A robot wrist's brake drops a pin into a wheel on the motor shaft. Please design the wheel; 60 a year.

It turns freely on a 32 mm journal. Take the bronze ring under it as datum: 32.1 bore, 36 outside. The outer edge of a 40 mm disc spring presses from above with 181 N, through greased faces with friction 0.1. The wheel must slip there at 0.6 to 0.7 N m, after the pin has caught it, in either direction.

The pin is 5 mm thick, 26 mm from the axis. Raised, its tip is 2.6 mm above the datum; dropped, 0.4 mm below it. A shim takes up the stack's height. Three pillars, 6.4 mm across their corners, stand 33.5 mm from the axis. The gearbox behind is 100:1, and the arm may sag by 1° at most before the pin catches.

Slip torque comes from the spring: 0.1 × 181 N × (17 + 20 mm) = 0.67 N m, with the bronze ring's mean radius and the spring's outer edge, or 0.60 N m if the spring turns on its inner edge instead. While the wheel slips, the pin sees at most 0.67 ÷ 0.026 = 26 N. The catch adds a short blow from the wheel's own mass, about 7 g at the pin, which the friction does not limit. Even 1000 N, 4.3 mm out from a tooth's 7 × 2 mm root, would give only 1000 × 4.3 ÷ 16.3 = 260 MPa, so wear matters more than strength. I use C45, laser-cut, hardened, and ground on both faces where it slips.

It is 2 mm thick, which leaves 0.6 mm under the raised pin and lets the dropped pin pass right through. The 32.3 mm bore runs free on the journal.

Four straight teeth, 7 mm wide, catch both ways. Between them the pin has about 63° of free turn, or 0.63° at the arm. If it lands on a tooth it must slide off first, and the wheel can turn 90° before the next tooth catches: 0.9° at the arm, within the 1° allowed. The teeth reach 28 mm radius, 2 mm clear of the pillars, and the body stops at 21 mm, 2.5 mm inside the pin. Tooth roots have 1.5 mm fillets.

CAD program (build123d, mm):

```python
"""Small ratchet."""

import math
from collections import namedtuple
from types import SimpleNamespace as Sizes
from build123d import *

CUT = Mode.SUBTRACT
Socket = namedtuple("Socket", "r bore depth count m length back")
SMALL_SOCKET = Socket(r=42, bore=36, depth=8.5, count=6, m=3, length=12, back=4.5)
DiscSpring = namedtuple("DiscSpring", "thick free newtons")


def joint_sizes(**given):
    """Heights along a joint's axis, from the barrel's mouth towards its cap."""
    j = Sizes(**given)
    j.output = j.seat - j.output_height
    j.gear_end = j.seat + j.gear_depth
    j.input_end = j.seat + j.input_depth
    j.land = j.seat + 4 * j.m
    j.sleeve_at = j.stack_at - 2
    j.stack_end = j.stack_at + j.stack
    j.wall_end = j.wall_at + BEARING_WIDTH + 2
    j.ratchet_at = j.wall_end + RATCHET_LIFT
    j.shaft_end = j.ratchet_at + RATCHET_THICK + SPRING_ROOM
    j.spring_height = SPRING_ROOM - j.shim_thick
    j.carrier_at = j.wall_end + LOW_PILLAR
    j.carrier_top = j.carrier_at + CARRIER_THICK
    j.board_at = j.carrier_top + MID_PILLAR
    j.board_top = j.board_at + BOARD_THICK
    j.boss_at = j.board_top + j.top_pillar
    j.web_end = j.output - j.web
    return j


BEARING_WIDTH = 7
RATCHET_LIFT = 1
RATCHET_THICK = 2
RATCHET_TEETH = 4
SPRING_ROOM = 1.5  # for the brake's disc spring and its shim
LOW_PILLAR = 12
MID_PILLAR = 8
CARRIER_THICK = 4
BOARD_THICK = 1.6
SOLENOID_ANGLE = 120
SMALL = joint_sizes(
    name="Small", r=44, mouth=43, length=118, port_z=54, port_x=50, socket=SMALL_SOCKET, blend=5, rim=80, band=90, crown=11,
    size=17, rated=24, peak=54, speed=225, seat=17, flange_d=80, flange_thick=7, flange_pcd=74, gear_d=64, gear_depth=28.5, output_height=20,
    output_d=54, output_pcd=40, m=3, flange_screw=12, output_screw=8, hollow=19, hollow_od=24, input_d=32, input_depth=35.5, input_pcd=25.5,
    stator_d=60, stack=10, stack_at=54.5, winding=4.5, stator_bore=43, rotor_bore=33, stator_rim=1.8, wall_at=70.5, sleeve=35, room_top=52.5,
    journal=32, bearing_d=44, shaft_screw=40, web=4, recess=24, tube_d=18, tube_bore=14, tube_journal=17, tube_bearing=23, tube_flange=22,
    ratchet_root=21, ratchet_tip=28, pin_r=26, ring_d=38, pillar_r=33.5, carrier_r=38, carrier_flat=30, top_pillar=8, lead_y=-10,
    harness=4, motor_lead=1.6, board_hole=15, plug_in=-17, plug_out=20, plug_z=3.5, motor_plug=(24, -17), drop=37.2, motor_drop=36.5, line_z=8,
    spring_d=40, spring=DiscSpring(0.5, 1.3, 181), shim_d=45, shim_thick=0.8, seal_bore=70, seal_d=82,
    motor="0.5 N m, 48 V, 5.5 A, 4000 rpm", amps=5.5, grams=(652, 200, 120, 68, 70, 54))
j = SMALL

with BuildPart() as wheel:
    with BuildSketch() as shape:
        Circle(j.ratchet_root)
        with PolarLocations(j.ratchet_tip / 2, RATCHET_TEETH, start_angle=SOLENOID_ANGLE + 180 / RATCHET_TEETH):
            RectangleRounded(j.ratchet_tip, 7, 1.5)
        fillet(shape.vertices().filter_by(lambda v: abs(math.hypot(v.X, v.Y) - j.ratchet_root) < 0.01 and abs(v.Y) > 0.01), 1.5)
        Circle(j.journal / 2 + 0.15, mode=CUT)
    extrude(amount=RATCHET_THICK)

result = wheel.part
```
